We need the water tank of a coffee machine: 1.5 litres or more, level visible, drawn out forwards. It forms part of the right side.

In mm, x from the machine's middle, y rearward, z from the table:

- Chassis wall: x 60. Its sprung nub at y 149, z 51 stands out to x 63.2 and should hold the tank in.
- Outer side: flush with a bow through x 114.4 at y −25, 115.7 at y 71, 111.7 at y 167.
- Ahead of y −26, keep x above 96 free for fingers.
- Ceiling: z 217.8.
- Base: rails, top z 44, at x 70 back to y 158 and at x 87 back to y −20 only; a guide rail at x 96, 1.7 thick, top z 47, from y −10 to 158, whose top also carries the tank.
- Rear: a 10 mm foot valve at x 84, z 56, near y 164.
- Front plate: 2.9 mm screws at x 70 and 87, z 212, into bosses that end at y −80.9.
- Level float: ring 20 across, 20 long, bore 7.2, at x 77, y 130, rising 14.

200,000 yearly.

SAN is clear and stiff and suits cold drinking water. The tank is moulded open side up in one piece, with 2 mm walls and a sprue under the floor, where it is out of sight.

The outline fills the bay and steps in to x 96 at the front for the fingers. The walls lean 3 mm over the height of 173 mm, or 1 degree, and the visible side 1.8 mm, so that the deep core lets go. Inside, about 10,500 mm² × 171 mm = 1.79 litres to the brim, or 1.7 litres up to the screw holes.

A groove 2.4 mm wide and 3 mm deep runs over the guide rail and keeps the tank straight. It flares at the rear, where it first meets the rail. A small upright rib on the inner side, at y 152, snaps behind the chassis' nub. Its crest leans out by 0.5 degrees and runs on up until it dies out in the wall, near z 205. If it ended at z 140, it would leave a ledge 0.6 mm proud of the wall, which would catch in the steel as the tank is lifted out. The rib's root stays within the wall, so nothing is added inside.

A 6.5 mm post guides the float. It ends at z 80.2, where a screw and washer limit the rise to 14 mm. It is cored from below, to keep its section thin.

CAD program (CadQuery, mm):

```python
"""Tank."""

from math import radians, tan
import cadquery as cq

DRAFT = 0.55
SMALL_PILOT, SMALL_CLEAR, SMALL_BOSS = 2.3, 3.2, 6.5  # for 2.9 mm thread-forming screws
BASE_Z = 44
NOSE = -163
REAR = 210
NOSE_BOW, SIDE_BOW, HALF_FRONT, HALF_REAR = 15, 9, 108, 111
PANEL_OUT = 2.7
TANK_CATCH = (149, 51)
TANK_X, TANK_Y, TANK_TOP, TANK_LEAN = (60.5, 96), (-81, 167), 217, 3  # 1.8 litres, narrow behind its grip
GRIP_Y = (-58, -26)
TANK_SCREWS, TANK_PORT, TANK_RAIL = [(70, 212), (87, 212)], (84, 56), (96, 47)
TANK_FLOOR = BASE_Z + 2.2
LEVEL = (77, 130)
LEVEL_TOP = 80.2


def post(at, d, to):
    """A round boss of diameter d at a point, drafted toward the level to."""
    rise = to - at[2]
    height = abs(rise)
    return cq.Solid.makeCone(
        d / 2, d / 2 - height * tan(radians(DRAFT)), height, cq.Vector(*at), cq.Vector(0, 0, rise)
    )


def rib(a, b, thick, z0, z1):
    """A drafted rib along y from a to b in plan, rooted at z0."""
    return (
        cq.Workplane(origin=(a[0], (a[1] + b[1]) / 2, z0))
        .rect(thick, b[1] - a[1])
        .extrude(z1 - z0, taper=DRAFT)
    )


def stack(*levels):
    """Lofts through (z, outline) levels."""
    wires = [outline.moved(cq.Location((0, 0, z))) for z, outline in levels]
    return cq.Workplane(obj=cq.Solid.makeLoft(wires, True))


def side_x(y):
    """Half the width of the body at y."""
    t = (y - NOSE - NOSE_BOW) / (REAR - NOSE - NOSE_BOW)
    return HALF_FRONT + (HALF_REAR - HALF_FRONT) * t + 4 * SIDE_BOW * t * (1 - t)


def tank_plan(wall, lean):
    """The tank's outline, whose right side follows the body's; lean is what the draft takes off it."""
    d = wall + lean
    x0, x1, y0, y1, step = TANK_X[0] + d, TANK_X[1] - d, TANK_Y[0] + d, TANK_Y[1] - d, GRIP_Y[1] + 0.5 + d
    side = [(side_x(y) - PANEL_OUT - wall - 0.6 * lean, y) for y in (step, (step + y1) / 2, y1)]
    outline = (
        cq.Workplane()
        .polyline([side[2], (x0, y1), (x0, y0), (x1, y0), (x1, step), side[0]])
        .threePointArc(side[1], side[2])
        .close()
        .val()
    )

    def from_inner(vertex):
        return (vertex.Center() - cq.Vector(x1, step, 0)).Length

    face = cq.Face.makeFromWires(outline)
    inner, *corners = sorted(face.Vertices(), key=from_inner)
    face = face.fillet2D(7 - d, corners)
    face = face.fillet2D(2 + d, [min(face.Vertices(), key=from_inner)])
    return face.outerWire()


def catch_plan(x):
    """The outline of the rib for the chassis' catch."""
    y = TANK_CATCH[0]
    return (
        cq.Workplane()
        .polyline([(x, y + 3), (x + 1.7, y + 1.3), (x + 1.7, y + 6.6), (x, y + 4)])
        .close()
        .val()
    )


(y0, y1), (rail, groove) = TANK_Y, TANK_RAIL

cavity = (
    stack((TANK_FLOOR, tank_plan(2, TANK_LEAN)), (TANK_TOP, tank_plan(2, 0)))
    .cut(rib((rail, -14), (rail, y1), 6.4, BASE_Z, groove + 2))
    .cut(post((*LEVEL, BASE_Z), SMALL_BOSS, LEVEL_TOP))
)
lead_in = (
    cq.Workplane(origin=(0, 0, BASE_Z))
    .polyline([(rail, y1 - 14), (rail + 2, y1), (rail - 2, y1)])
    .close()
    .extrude(groove - BASE_Z)
)
tank = (
    stack((BASE_Z, tank_plan(0, TANK_LEAN)), (TANK_TOP, tank_plan(0, 0)))
    .cut(cavity)
    .cut(rib((rail, -12), (rail, y1), 2.4, BASE_Z, groove))
    .cut(lead_in)
    .cut(post((*LEVEL, LEVEL_TOP), SMALL_PILOT, LEVEL_TOP - 10))
    .cut(post((*LEVEL, BASE_Z), 2.8, LEVEL_TOP - 12))
)

# rib for the chassis' catch, which dies out in the wall below the rim, so that the tank leaves its mould
tank = tank.union(stack((BASE_Z, catch_plan(TANK_X[0] + 1.6)), (TANK_TOP, catch_plan(TANK_X[0] + 0.1))))

port = cq.Workplane("XZ", origin=(0, y1, 0)).pushPoints([TANK_PORT]).circle(10 / 2).extrude(6)
screws = cq.Workplane("XZ", origin=(0, y0, 0)).pushPoints(TANK_SCREWS).circle(SMALL_CLEAR / 2).extrude(-4)
tank = tank.cut(port).cut(screws)

result = tank
```
